A milling spindle's gripper holds an SK50 tool holder by this stud, screwed into the holder's small end. Heights are from the holder's end face, head side positive.

- Holder: face 40 mm across; 25 H7 counterbore to −10, mouth 26 mm; M24 x 3 right-hand thread from −12; hole clear to −45.
- An O-ring 21 x 2 seals the counterbore at 70 bar.
- Gripper: 45° cone, outer edge 29.1 mm across at 17.95. Hardened fingers touch it outside 21 mm diameter and reach down to 8.
- Ejector: flat end at 25.55, touched between 14 and 21 mm diameter.
- Water-based coolant, to 80 °C: 40 l/min, 0.5 bar loss at most; the tube suits 10 to 11.5 mm bores.
- Pull 25 kN, repeated; 62.5 kN without yield.
- Tightened to 150 Nm with a 30 mm spanner from the head end.
- Turns at 10,000 rpm; head run-out to counterbore 0.1 mm.
- 4,000 a year, without dedicated dies.

The cone must resist wear while the thread stays tough, so the stud is turned from 16MnCr5 and case-hardened with thread and bore masked. Bar needs no dies.

An 11.5 mm bore loses about 0.33 bar; 10 mm would lose 0.58. The neck is 19.6 mm, so that its 2 mm radius ends inside the fingers' 21 mm circle. Its 198 mm² carries 316 N/mm² at proof, against about 600 at yield.

A 25 mm pilot centres the head. Its groove, 21.8 mm at the root and 2.6 mm wide, squeezes the O-ring by a nominal 20%. A shallow relief beside the seat frees the grinding wheel.

The 36 mm flange has two opposed flats 29.8 mm apart: outside the head, so the spanner passes, and balanced at speed. The thread's root is rounded to 0.43 mm against fatigue. It ends in a 20 mm undercut where the tool runs out. A 30° entry cone guides the head into the fingers and leaves 22.4 mm of flat end for the ejector.

The model, in CadQuery:

```python
"""Stud."""

import cadquery as cq
from math import radians, tan

LENGTH = 65.5
BORE_D = 11.5  # coolant bore; straight through
BORE_CHAMFER = 0.6  # at both mouths
HEAD_END = 25.55
HEAD_D = 29.1
GRIP_HEIGHT = 17.95
GRIP_ANGLE = 45
ENTRY_LENGTH = 5
ENTRY_ANGLE = 30
END_R = 0.8
NECK_D = 19.6
NECK_HEAD_R = 2
NECK_FLANGE_R = 4.5
RIDGE_Z = 11.4  # low ridge where the turned neck meets the ground blend
RIDGE_H = 0.15
RIDGE_RUN = 0.5
FLANGE_D = 36
FLANGE_T = 5
FLANGE_CHAMFER = 0.5
ACROSS_FLATS = 29.8  # 29.6 to 30, for an ISO 691 spanner of 30
PILOT_D = 25
PILOT_LENGTH = 9.2
PILOT_LEAD = 0.6
RAMP_ANGLE = 30  # of lead-in and relief
RELIEF_W = 1.5
RELIEF_DEPTH = 0.3  # run-out for the grinding wheel
RELIEF_R = 0.6
GROOVE_Z = -(RELIEF_W + PILOT_LENGTH - PILOT_LEAD) / 2  # between two equal lands
GROOVE_W = 2.6
GROOVE_D = 21.8
GROOVE_R = 0.5
GROOVE_BREAK = 0.1
THREAD_D = 24
PITCH = 3
THREAD_LENGTH = 24
THREAD_ANGLE = 60
ROOT_D = 20.2
ROOT_R = 0.144 * PITCH  # the ISO root; the pitch diameter is 21.93
TIP_D = 19.5
TIP_CHAMFER = 3
UNDERCUT_D = 20
UNDERCUT_R = 1
TIP_Z = HEAD_END - LENGTH
THREAD_END = TIP_Z + THREAD_LENGTH
RAMP = tan(radians(RAMP_ANGLE))
GRIP_FOOT = GRIP_HEIGHT - (HEAD_D - NECK_D) / 2 / tan(radians(GRIP_ANGLE))
SHANK = [
    (TIP_D / 2, TIP_Z, 0),
    (THREAD_D / 2, TIP_Z + TIP_CHAMFER, 0),
    (THREAD_D / 2, THREAD_END - (THREAD_D - UNDERCUT_D) / 2, 0),
    (UNDERCUT_D / 2, THREAD_END, UNDERCUT_R),
    (UNDERCUT_D / 2, -PILOT_LENGTH, UNDERCUT_R),
    (PILOT_D / 2 - PILOT_LEAD * RAMP, -PILOT_LENGTH, 0),
    (PILOT_D / 2, PILOT_LEAD - PILOT_LENGTH, 0),
    # Seal groove, its edges broken
    (PILOT_D / 2, GROOVE_Z - GROOVE_W / 2 - GROOVE_BREAK, 0),
    (PILOT_D / 2 - GROOVE_BREAK, GROOVE_Z - GROOVE_W / 2, 0),
    (GROOVE_D / 2, GROOVE_Z - GROOVE_W / 2, GROOVE_R),
    (GROOVE_D / 2, GROOVE_Z + GROOVE_W / 2, GROOVE_R),
    (PILOT_D / 2 - GROOVE_BREAK, GROOVE_Z + GROOVE_W / 2, 0),
    (PILOT_D / 2, GROOVE_Z + GROOVE_W / 2 + GROOVE_BREAK, 0),
    (PILOT_D / 2, -RELIEF_W, 0),
    (PILOT_D / 2 - RELIEF_DEPTH, RELIEF_DEPTH / RAMP - RELIEF_W, RELIEF_R),
    (PILOT_D / 2 - RELIEF_DEPTH, 0, RELIEF_R),
    (FLANGE_D / 2 - FLANGE_CHAMFER, 0, 0),
    (FLANGE_D / 2, FLANGE_CHAMFER, 0),
]
HEAD = [
    (FLANGE_D / 2, FLANGE_T - FLANGE_CHAMFER, 0),
    (FLANGE_D / 2 - FLANGE_CHAMFER, FLANGE_T, 0),
    (NECK_D / 2, FLANGE_T, NECK_FLANGE_R),
    (NECK_D / 2, RIDGE_Z - RIDGE_RUN, NECK_HEAD_R),
    (NECK_D / 2 + RIDGE_H, RIDGE_Z, 0),
    (NECK_D / 2, RIDGE_Z + RIDGE_RUN, NECK_HEAD_R),
    (NECK_D / 2, GRIP_FOOT, NECK_HEAD_R),
    (HEAD_D / 2, GRIP_HEIGHT, 0),
    (HEAD_D / 2, HEAD_END - ENTRY_LENGTH, 0),
    (HEAD_D / 2 - ENTRY_LENGTH * tan(radians(ENTRY_ANGLE)), HEAD_END, END_R),
]
# Coolant bore, chamfered at both mouths
BORE = [
    (BORE_D / 2 + BORE_CHAMFER, HEAD_END, 0),
    (BORE_D / 2, HEAD_END - BORE_CHAMFER, 0),
    (BORE_D / 2, TIP_Z + BORE_CHAMFER, 0),
    (BORE_D / 2 + BORE_CHAMFER, TIP_Z, 0),
]


def thread_turn():
    """One turn of the thread's groove, starting a pitch before the tip."""
    flank = radians(THREAD_ANGLE / 2)
    apex = ROOT_D / 2 + ROOT_R - ROOT_R / tan(flank) / (3**0.5 / 2) if False else ROOT_D / 2 - ROOT_R
    depth = THREAD_D / 2 + 0.1 - apex
    z = TIP_Z - PITCH
    helix = cq.Wire.makeHelix(PITCH, PITCH, ROOT_D / 2, center=cq.Vector(0, 0, z))
    vee = (
        cq.Sketch()
        .polygon(
            [
                (apex, z),
                (apex + depth, z - depth * tan(flank)),
                (apex + depth, z + depth * tan(flank)),
                (apex, z),
            ]
        )
        .vertices("<X")
        .fillet(ROOT_R)
    )
    return cq.Workplane("XZ").placeSketch(vee).sweep(helix, isFrenet=True)


groove = thread_turn()

profile = SHANK + HEAD + BORE
points = [(r, z) for r, z, _ in profile]
section = cq.Sketch().polygon(points + points[:1])
for r, z, corner in profile:
    if corner:
        section.reset().vertices(cq.selectors.NearestToPointSelector((r, z, 0))).fillet(corner)
section.reset()
stud = cq.Workplane("XZ").placeSketch(section).revolve(360, (0, 0, 0), (0, 1, 0))

# Spanner flats
flats = (
    cq.Workplane("XY")
    .rarray(1, FLANGE_D + ACROSS_FLATS, 1, 2)
    .rect(FLANGE_D, FLANGE_D)
    .extrude(FLANGE_T)
)
stud = stud.cut(flats)

# Thread
for turn in range(THREAD_LENGTH // PITCH + 2):
    stud = stud.cut(groove.translate((0, 0, turn * PITCH)))

result = stud
```
